Design the right half of the lid over a robot's electronics, 200 a year. Datum: the middle of the body's plan, nose toward −y; distances are to the right.

The body is 572 × 770 with R75 corners and a front bowed at R1500. A pane of glass stands on the centre line, its face 5.4 from it, its front edge at y −378, with 3 mm sponge tape round it. At the rear an upright projects to 9.5, from y 319 to 376. The left half of the lid meets this one at the centre line before and behind the screen.

Two posts with ring magnets in their tops stand at 215, y ±305. Under each magnet's 7 mm bore the post has a 5.5 mm hole, 12 deep, for a stud that places the lid. Posts and the glass's clamp, from 9.5 to 13.5, are level; the cover's rim is 0.6 mm lower. Staff must get in without tools for screws, passers-by must not, and a hand may press with 100 N.

The magnets ask for steel, so this is a flat 2 mm sheet of DC01, about 3.3 kg, laser cut, its edges broken by 0.3 mm and powder coated matt black. With no screws and no finger hole, it comes off with a suction lifter.

Magnets hold the sheet down but let it slide. So two steel studs, 5 mm thick and 12 long, are welded under it at 215, y ±305 before it is coated, and wear caps in the coating so that they stay bare. They drop into the posts with 0.25 mm of play all round. They are bought pieces, and the program below shows the sheet without them.

Its outer edge follows the body's outline exactly, so there is no lip to pull at. Along the glass it is cut back to 8.4 mm from the centre line, just touching the sponge tape, and never meets the glass. At the upright it keeps 2 mm clear. Before and behind the screen it stops 0.2 mm from the centre line, which leaves a 0.4 mm joint between the halves.

A 2 mm sheet is soft between posts 610 mm apart. Pressed at the edge, it sinks 0.6 mm and then rests on the cover's rim, so it needs no ribs.

The part in OpenSCAD (millimetres):

```openscad
// Right deck.

$fn = 360;

LENGTH = 770;
WIDTH = 572;
CORNER_R = 75;
BOW_R = 1500;
DECK_T = 2;
BOW_Y = BOW_R - LENGTH / 2;
CORNER_X = WIDTH / 2 - CORNER_R;
REAR_Y = LENGTH / 2 - CORNER_R;
FRONT_Y = BOW_Y - sqrt(pow(BOW_R - CORNER_R, 2) - pow(CORNER_X, 2));
BOW_ANGLE = asin(CORNER_X / (BOW_R - CORNER_R));
BOW_STEPS = 64;
GLASS_T = 4;
GLASS_Y = [-378, 345];
OLED_T = 1.78;
// adhesive film in front of the panel, poured resin behind it
TOUCH_T = 0.22;
BOND_T = 0.125;
POUR_T = 0.55;
CORE_T = OLED_T + TOUCH_T + 2 * BOND_T + POUR_T;
STACK = GLASS_T + CORE_T / 2;  // half the laminate's thickness
SEAL_T = 3;
SPINE_GAP = 2;
SPINE_Y = [319, 376];
SPINE_T = 2.5;
TAPE_T = 1.6;
SPINE_FACE = -STACK - TAPE_T - SPINE_T;

// The body's outline seen from above: a bowed front, round corners.
module plan() {
    hull() {
        for (x = [-CORNER_X, CORNER_X], y = [FRONT_Y, REAR_Y])
            translate([x, y])
                circle(r = CORNER_R);
        polygon([
            for (i = [-BOW_STEPS / 2 : BOW_STEPS / 2])
                let (a = 2 * BOW_ANGLE * i / BOW_STEPS)
                    [BOW_R * sin(a), BOW_Y - BOW_R * cos(a)]
        ]);
    }
}

side = -1;

gap = STACK + SEAL_T;
spine = -SPINE_FACE + SPINE_GAP;
front = GLASS_Y[0] - SEAL_T;
near = SPINE_Y[0] - SPINE_GAP;
far = SPINE_Y[1] + SPINE_GAP;
edge = [
    [0.2, -LENGTH], [0.2, front], [gap, front], [gap, near],
    [spine, near], [spine, far], [0.2, far], [0.2, LENGTH],
    [WIDTH, LENGTH], [WIDTH, -LENGTH]
];

linear_extrude(height = DECK_T)
    intersection() {
        plan();
        polygon([for (p = edge) [side * p[0], p[1]]]);
    }
```
